Between a robot's flange and its sack gripper sits this plate. Above it is an ISO 9409-1-125-6-M10 flange, 160 mm across: six M10 threads on a 125 mm circle, and a 10 mm dowel on the same circle. Below it run two parallel aluminium profiles, 30 mm wide, with their middles 110 mm either side of the flange's axis and an M8 slot along the top of each. Gripper and sacks hang from it with 3.8 kN when lifted hard, and sideways jerks add a tilting moment of 670 N m across the profiles. The plate counts against the arm's payload, so it should be light. The yearly need is 120.

Lift and tilt together put 1.9 + 3.0 = 4.9 kN on one profile, 56 mm outside the nearest flange screws. That is 275 N m, and the plate sees about 25 MPa at its weakest line, through the recess and two screw holes. Aluminium 6061-T6, 20 mm thick, is ample and weighs 3 kg, where steel would weigh 8.

The outline of 250 x 230 mm just covers both profiles. A 3 mm recess centres the flange, and the dowel fixes its heading. Eight M8 screws hold the profiles. Their heads are sunk 8 mm, so that a 20 mm screw reaches 8 mm into the slot. There is also a 40 mm hole in the middle.

The blank is laser-cut, and recess and holes are then milled in one set-up to keep them true to each other.

The part in CadQuery (millimetres):

```python
"""Tool plate."""

import cadquery as cq

LEAD_IN = 1
SEAT_PLAY = 0.1                 # half of this is added to the recess's diameter, as play round the flange
CLEAR = {3: 3.4, 4: 4.5, 5: 5.5, 6: 6.6, 8: 9, 10: 11, 12: 13.5, 16: 17.5, 20: 22}
FLANGE_D = 160
TOOL_BOLT_COUNT, TOOL_BOLT_PCD = 6, 125
TOOL_PLATE, TOOL_RECESS, TOOL_BORE, TOOL_SCREW_Y = (250, 230, 20), 3, 40, (95, 40)
LONG_X = 110

TOOL_DOWEL = (TOOL_BOLT_PCD / 2, 0)
TOOL_SCREWS = [(sx * LONG_X, sy * y) for sx in (1, -1) for sy in (1, -1) for y in TOOL_SCREW_Y]

plate = (
    cq.Workplane("XY")
    .box(*TOOL_PLATE, centered=(True, True, False))
    .edges("|Z")
    .fillet(12)
)

# The flange's recess, with a lead-in at its mouth
plate = (
    plate.faces(">Z")
    .workplane(origin=(0, 0, 0))
    .hole(FLANGE_D + SEAT_PLAY / 2, TOOL_RECESS)
    .faces(">Z")
    .edges(cq.selectors.RadiusNthSelector(-1))
    .chamfer(LEAD_IN)
)

# Bore, bolt circle half a pitch off the x axis, and dowel
plate = (
    plate.faces(">Z")
    .workplane(origin=(0, 0, 0))
    .hole(TOOL_BORE)
    .faces(">Z")
    .workplane(origin=(0, 0, 0))
    .polarArray(TOOL_BOLT_PCD / 2, 180 / TOOL_BOLT_COUNT, 360, TOOL_BOLT_COUNT)
    .hole(CLEAR[10])
    .faces(">Z")
    .workplane(origin=(0, 0, 0))
    .pushPoints([TOOL_DOWEL])
    .hole(10)
)

# Screw holes with spot faces
result = (
    plate.faces(">Z")
    .workplane(origin=(0, 0, 0))
    .pushPoints(TOOL_SCREWS)
    .cboreHole(CLEAR[8], 15, 8)
)
```
